Twenty a year, please: a lid for the angle sensor on the inner side of a leg brace's joint. It lies next to the wearer's clothes and keeps fingers, lint and dust off the board. Indoor use.

Datum: the middle of the board's underside, z toward the wearer. The board is 48 x 16 and 1.6 thick. It lies on a mount of 52 x 26 with 9 mm corner radii. Two M3 button-head screws at x = ±20, with heads 5.7 across and 1.65 high, pass through lid, board and mount into the joint. Their heads seat at z = 4.6, and they have to hold the board down firmly.

Two sockets, each 8 wide, 5 deep and 3 high, stand on the board at x = ±9, with their mouths at y = 8. Leads up to 3 mm thick leave them toward +y.

Twenty lids a year do not pay for a mould, so they are sintered from nylon powder.

The outline repeats the mount's 52 x 26 mm, so no step catches on clothing, and the upper edge is rounded at 1.5 mm. The lid rises to z = 6.2. Its roof is 1.2 mm thick and clears the sockets by 0.4 mm.

The pocket is 49 x 17 mm, half a millimetre larger than the board all round. Two openings 6 mm wide in the +y side let the leads out.

Posts 9.2 mm across surround the screws and reach down to the board's upper face. The rim stops 0.4 mm above the mount, so the screws press on the board and not on the rim. Counterbores 1.6 mm deep put the head seats at 4.6 mm, which leaves the heads practically level with the roof.

CAD program (FreeCAD, mm):

```python
"""Encoder cover."""

import FreeCAD as App
import Part
from FreeCAD import Vector

CLEAR = {3: 3.4, 4: 4.5, 5: 5.5}
ENCODER_L, ENCODER_W, ENCODER_HOLES, ENCODER_SOCKETS, BOARD_T = 48, 16, 40, 18, 1.6
MOUNT_L = 52
MOUNT_W = 26
MOUNT_R = 9
LID_H = 6.2


def both(x, y=0):
    return [(x, y), (-x, y)]


def rounded_box(length, width, height, radius, z):
    """A box centred on the z axis, with rounded upright edges."""
    box = Part.makeBox(length, width, height, Vector(-length / 2, -width / 2, z))
    upright = [e for e in box.Edges if abs(e.CenterOfMass.z - z - height / 2) < 0.01]
    return box.makeFillet(radius, upright)


LID_SEAT = BOARD_T + 3


def make_encoder_cover():
    cover = rounded_box(MOUNT_L, MOUNT_W, LID_H - 0.4, MOUNT_R, 0.4)
    top = [e for e in cover.Edges if e.CenterOfMass.z > LID_H - 0.01]
    cover = cover.makeFillet(1.5, top)

    pocket_h = LID_H - 1.2
    pocket = rounded_box(ENCODER_L + 1, ENCODER_W + 1, pocket_h, 2.5, 0)
    sockets = [
        Part.makeBox(6, MOUNT_W / 2, pocket_h, Vector(x - 3, y - MOUNT_W / 4, 0))
        for x, y in both(ENCODER_SOCKETS / 2, MOUNT_W / 2)
    ]
    cover = cover.cut(pocket.multiFuse(sockets).removeSplitter())

    posts = [
        Part.makeCylinder(4.6, LID_H - BOARD_T - 1, Vector(x, y, BOARD_T))
        for x, y in both(ENCODER_HOLES / 2)
    ]
    cover = cover.multiFuse(posts).removeSplitter()

    for x, y in both(ENCODER_HOLES / 2):
        cover = cover.cut(Part.makeCylinder(CLEAR[3] / 2, LID_H + 1, Vector(x, y, 0)))
        cover = cover.cut(Part.makeCylinder(3.2, LID_H - LID_SEAT + 1, Vector(x, y, LID_SEAT)))
    return cover.removeSplitter()


result = make_encoder_cover()
Part.show(result)
```
